- Moving contact of a 24 kV rotary switch. Two blades lie side by side across a rotor and grip a fixed contact at each end.
- Datum: the rotor's axis. The fixed contacts are 8 mm thick and reach inward to a radius of 77 mm or less. The housing's wall is at 97 mm.
- The pair passes through a rotor window of 20.1 × 18.8 mm, with the 8 mm gap in its middle.
- M5 bolts with 80 N springs press the pair together, 28.1 mm on either side of the axis. A prop with 5 mm spigots keeps it apart at the axis. Off the contacts, the blades rest only about 7 mm apart.
- A pair carries up to 630 A, 20 kA for 1 s and 50 kA peak.
- The blades swing sideways onto the contacts, 45° at a time, 1,000 operations, in SF6.
- 21,600 a year.

Two blades on either side of a contact use the fault current to hold themselves shut. At 50 kA each carries 25 kA, and they attract by up to 0.2 × 25² / 13 ≈ 10 N/mm, so the grip tightens just when a single blade would be thrown off.

Each is 20 × 5 mm copper, about 195 mm² a pair after chamfer and rounding. That is 3.2 A/mm² at 630 A, and 4.4 beside the 5.2 mm holes. The width fills the rotor's window with 0.1 mm of play, and two blades with the 8 mm gap take 18 of its 18.8 mm.

At 184 mm long, the tips reach a radius of 92 mm. They overlap the contacts by at least 15 mm and clear the housing by 5. The ends are full rounds, without corners in outline. The outer face's rim is rounded to 1 mm all round: left square, it would be a sharp edge in the gas, which can start a discharge.

The inner face has a 1.5 mm chamfer all round. Each blade must be pushed out by about 0.5 mm as it meets the contact, and the chamfer does that from either side.

At 21,600 a year a blanking die pays. The chamfer and the rounded rim are milled, and silver plating keeps the contact resistance low.

CAD program (build123d, mm):

```python
"""Blade."""

from math import atan2, cos, degrees, dist, radians, sin
from build123d import *

BLADE = (184, 20, 5)
BLADE_LEAD = 1.5
BLADE_RIM = 1
BLADE_BOLT = 28.1
CUT = Mode.SUBTRACT


def polar(r, angle, about=(0, 0)):
    return (about[0] + r * cos(radians(angle)), about[1] + r * sin(radians(angle)))


def heading(a, b):
    return degrees(atan2(b[1] - a[1], b[0] - a[0]))


def discs(points, d):
    with BuildSketch() as sketch:
        with Locations(*points):
            Circle(d / 2)
    return sketch.sketch


def band(points, wide):
    """A strap with round ends through the points."""
    with BuildSketch() as sketch:
        for a, b in zip(points, points[1:]):
            with Locations(polar(dist(a, b) / 2, heading(a, b), a)):
                SlotCenterToCenter(dist(a, b), wide, rotation=heading(a, b))
    return sketch.sketch


def pad(sketch, amount, plane=Plane.XY, taper=0, mode=Mode.ADD):
    extrude(plane * sketch, abs(amount), dir=plane.z_dir * (1 if amount > 0 else -1), taper=taper, mode=mode)


def pocket(sketch, amount, plane=Plane.XY, taper=0):
    pad(sketch, amount, plane, taper, CUT)


def drill(points, d, amount, plane=Plane.XY):
    pocket(discs(points, d), amount, plane)


with BuildPart() as blade:
    long, wide, t = BLADE
    pad(band([(0, (wide - long) / 2), (0, (long - wide) / 2)], wide), t)
    chamfer(blade.edges().group_by(Axis.Z)[0], BLADE_LEAD)  # leads the fixed contact in
    fillet(blade.edges().group_by(Axis.Z)[-1], BLADE_RIM)  # against discharges
    drill([(0, -BLADE_BOLT), (0, BLADE_BOLT), (0, 0)], 5.2, t)

result = blade.part
```
